For a small outrunner motor we need 80,000 bases a year, each carrying the stator and both bearings and screwed to a flat frame pad. With z = 0 at the pad, three M2 screws on a 9 mm circle reach 1.5 mm up into it; stator sheets with a 5.26 mm bore and a half-round key, 0.94 mm in diameter and centred 2.85 mm from the axis, sit from z = 3.3 to 6.45; their coils hang down to z = 2.3, and a rotor 13.6 mm across turns above z = 3.0. The two bearings are 4 mm across and 2 mm wide with 5.0 x 0.6 mm flanges, the upper flange resting at z = 6.6 and the lower one's outer face at z = 0.1, and the base passes 0.9 N of pull and 6.8 mN·m of torque to the pad.

The air gap depends on the bearings and the stator sharing one axis, so tube, stator seat and bearing bore are turned in one chucking from 6061-T6. One 3.99 mm bore runs right through as a light press for both bearings, and their flanges take the thrust: the upper on the tube's end, the lower in a 5.3 x 0.7 mm recess.

The tube is 5.2 mm outside, which leaves a film of glue under the sheets. They rest on a 6.2 mm shoulder at 3.3 mm. A half-round keyway, 1.0 mm in diameter, sets their angle and leaves 0.35 mm of wall over the bearing bore.

The foot is 2.0 mm thick, so it takes the screws' 1.5 mm of thread and stays under the coils. It is milled to three lobes that reach 6.3 mm from the axis, inside the rotor's outline. Black anodising finishes it, with the bearing bore plugged: a 10 µm coat in there would close the bore by 7 to 10 µm, nearly double the 10 µm press and eat into the bearings' play.

The part in CadQuery (millimetres):

```python
"""Motor base."""

import math

import cadquery as cq

M2 = 2.0
BOLT_CIRCLE, FOOT_H, LOBE_R, FOOT_R, FOOT_BLEND = 9, 2.0, 1.8, 3.6, 2.0  # three M2 on 9 mm
SEAT_D, TUBE_D, TUBE_TOP = 6.2, 5.2, 6.6
BEARING_SEAT, RECESS_D, RECESS_H = 3.99, 5.3, 0.7  # a light press that leaves the bearings their play; the flanges take the thrust
STATOR_Z = 3.3
KEY_AT, KEYWAY_D = 2.85, 1.0  # a half-round key lines the sheets up and clocks the stack on the tube


def foot():
    body = cq.Workplane("XY").circle(FOOT_R).extrude(FOOT_H)
    lobe = (
        cq.Workplane("XY")
        .center(BOLT_CIRCLE / 4, 0)
        .slot2D(BOLT_CIRCLE / 2 + 2 * LOBE_R, 2 * LOBE_R)
        .extrude(FOOT_H)
    )
    for k in range(3):
        body = body.union(lobe.rotate((0, 0, 0), (0, 0, 1), 120 * k))
    return (
        body.edges("|Z")
        .filter(lambda e: abs(math.hypot(e.Center().x, e.Center().y) - FOOT_R) < 0.01)
        .fillet(FOOT_BLEND)
    )


base = (
    foot()
    .union(cq.Workplane("XY").circle(SEAT_D / 2).extrude(STATOR_Z))
    .union(cq.Workplane("XY").circle(TUBE_D / 2).extrude(TUBE_TOP))
    .faces(">Z")
    .edges()
    .chamfer(0.15)
)
base = base.cut(
    cq.Workplane("XY", origin=(KEY_AT, 0, STATOR_Z)).circle(KEYWAY_D / 2).extrude(TUBE_TOP)
)
base = (
    base.faces("<Z")
    .workplane(origin=(0, 0, 0))
    .cboreHole(BEARING_SEAT, RECESS_D, RECESS_H)
)
base = base.cut(
    cq.Workplane("XY").polarArray(BOLT_CIRCLE / 2, 0, 360, 3).circle(M2 / 2).extrude(FOOT_H)
)

result = base
```
